Inside a robot's hollow figure, a piece at the waist joins skirt and torso and steadies both on a fixed upright post, 30 mm square with its corners rounded to 4 mm. From the post's axis, the torso's four M5 threads lie 45 mm ahead and behind and 70 mm to each side; rubber washers 25 mm across sit round the screws. Both shells have an opening 110 mm deep and 100 mm wide here. The shells are nylon and may move up or down the post by 6 mm as they swell. Two looms of up to four cables, each up to 5 mm thick, climb beside the post. A push on the figure puts up to 100 N sideways on the post. 120 a year are needed.

The figure must be held sideways but left free in height, so this is a plate that slides on the post and isn't fixed to it. Its 32 mm square hole leaves 1 mm on each side.

At 130 x 170 mm it spans the shells' openings and gives each 25 mm rubber washer a full seat. The screw holes are 6 mm for M5, which allows for moulded shells that don't match exactly.

Two 20 mm holes, 35 mm to each side of the post's axis, take snap bushings, so the looms don't rub on a cut edge.

3 mm S235 is stiff enough to clamp against, and 100 N on the hole's 3 mm edge is a light load. The outline and all holes come off the laser in one go; powder coating follows.

The model, in CadQuery:

```python
"""Waist plate. Holds gown and torso together and slides on the spine, so that the figure's height is free."""

import cadquery as cq

SIDES = (-1, 1)
CLEAR = {3: 3.4, 4: 4.5, 5: 5.5, 6: 6.6, 8: 9}  # clearance holes, ISO 273 medium
BUSHING_D = 20  # holes for the snap bushings that cables pass


def both(points):
    """The points (x, y) and their images on the other side."""
    return [(x, side * y) for side in SIDES for x, y in points]


def grid(x, y, dx, dy):
    return [(x + i * dx / 2, y + k * dy / 2) for i in SIDES for k in SIDES]


SPINE_R = 4
SPINE_HOLE = 32
WAIST_T, WAIST_L, WAIST_W = 3, 130, 170
WAIST_SCREWS, WAIST_LEADS = grid(0, 0, 90, 140), both([(0, 35)])

spine_hole = (
    cq.Workplane("XY")
    .box(SPINE_HOLE, SPINE_HOLE, WAIST_T, centered=(True, True, False))
    .edges("|Z")
    .fillet(SPINE_R)
)

plate = (
    cq.Workplane("XY")
    .box(WAIST_L, WAIST_W, WAIST_T, centered=(True, True, False))
    .edges("|Z")
    .fillet(12)
    .cut(spine_hole)
    .faces(">Z")
    .workplane(origin=(0, 0, WAIST_T))
    .pushPoints(WAIST_SCREWS)
    .hole(CLEAR[5] + 0.5)
    .pushPoints(WAIST_LEADS)
    .hole(BUSHING_D)
)

result = plate
```
